Between a toy dragonfly's chest and tail, the waist should narrow in steps along one 4.8 mm cross axle with 1.85 mm arms. This piece is one of the steps. Measured along the axle, a drum 20.6 mm across ends at 0 and a bush 7.2 mm across begins at 8.1 mm. A hose passes 13 mm below the axle. The piece carries nothing but itself, must not rattle or turn, and is pushed on by hand with at most 60 N. The kit sells 50,000 a year.

For an even step down from the drum I choose 18.4 mm, tapering to 18. It is 7.8 mm long, so it fills the gap but for 0.3 mm.

Made solid, it would be a lump of plastic that sinks. It is a cup instead, with 1.4 mm wall and floor and a hub 7.2 mm across for the axle. Its open side faces the drum, whose larger end hides it.

The cross hole runs the hub's full length, but it is tight on the axle's tips only over the middle 2.8 mm. Elsewhere it clears them by 0.05 mm on the diameter. That holds a part this light, and keeps the push within a hand's reach. Lead-ins 1 mm deep at both ends help the builder find the axle.

ABS, injection moulded: the mould parts at the lower rim, and a core forms the inside.

The part in FreeCAD (millimetres):

```python
"""Waist ring."""

import FreeCAD as App
import Part
from FreeCAD import Vector

Z = Vector(0, 0, 1)
SIDES = (-1, 1)  # the two ends of the cross hole, along z
PITCH = 8
PLAY = 0.1  # off each face, so that neighbours never bind
THICK = PITCH - 2 * PLAY
AXLE, ARM = 4.8, 1.85  # the standard cross axle: across its tips, and the width of an arm
GRIP = 0.05  # interference of pins, axles, bars and studs
RELIEF = 0.05
SEAT_LAND = 2.8
WALL = 1.4


def turned(*profile):
    """A round feature about z, from its (radius, z) profile."""
    points = [Vector(r, 0, z) for r, z in profile]
    face = Part.Face(Part.makePolygon(points + points[:1]))
    return face.revolve(Vector(0, 0, 0), Z, 360)


def cross_hole(thick=THICK, lead=0.25):
    """A cross hole about z = 0, with a lead-in at each end. It grips on a land in the middle, and clears the axle's tips beyond it."""
    long, wide = AXLE + 1, ARM + RELIEF
    arms = Part.makeBox(long, wide, thick, Vector(-long / 2, -wide / 2, -thick / 2))
    arms = arms.fuse(Part.makeBox(wide, long, thick, Vector(-wide / 2, -long / 2, -thick / 2))).removeSplitter()

    # Its ends grip the tips of an axle's arms; the flanks are clear, and only carry the torque.
    grip, clear = (AXLE - GRIP) / 2, (AXLE + RELIEF) / 2
    end, land = thick / 2, SEAT_LAND / 2
    bore = turned(
        (0, -end), (clear, -end), (clear, -land), (grip, -land),
        (grip, land), (clear, land), (clear, end), (0, end),
    )
    bore.rotate(Vector(0, 0, 0), Z, 45)  # the seam falls between the arms

    leads = [Part.makeCone(2.55, 2.75, lead + 0.3, Z * (way * (end - lead)), Z * way) for way in SIDES]
    return arms.common(bore).multiFuse(leads).removeSplitter()


profile = [(9.2, 0), (9, THICK)]
long = THICK

inside = [(r - WALL, min(z, long - WALL) - (WALL if 0 < z < long else 0)) for r, z in profile]
ring = turned(*profile, (0, long), (0, long - THICK), (3.6, long - THICK), (3.7, long - WALL), *inside[::-1])
hole = cross_hole(THICK, 1).translated(Vector(0, 0, long - THICK / 2))

result = ring.cut(hole).removeSplitter()
Part.show(result)
```
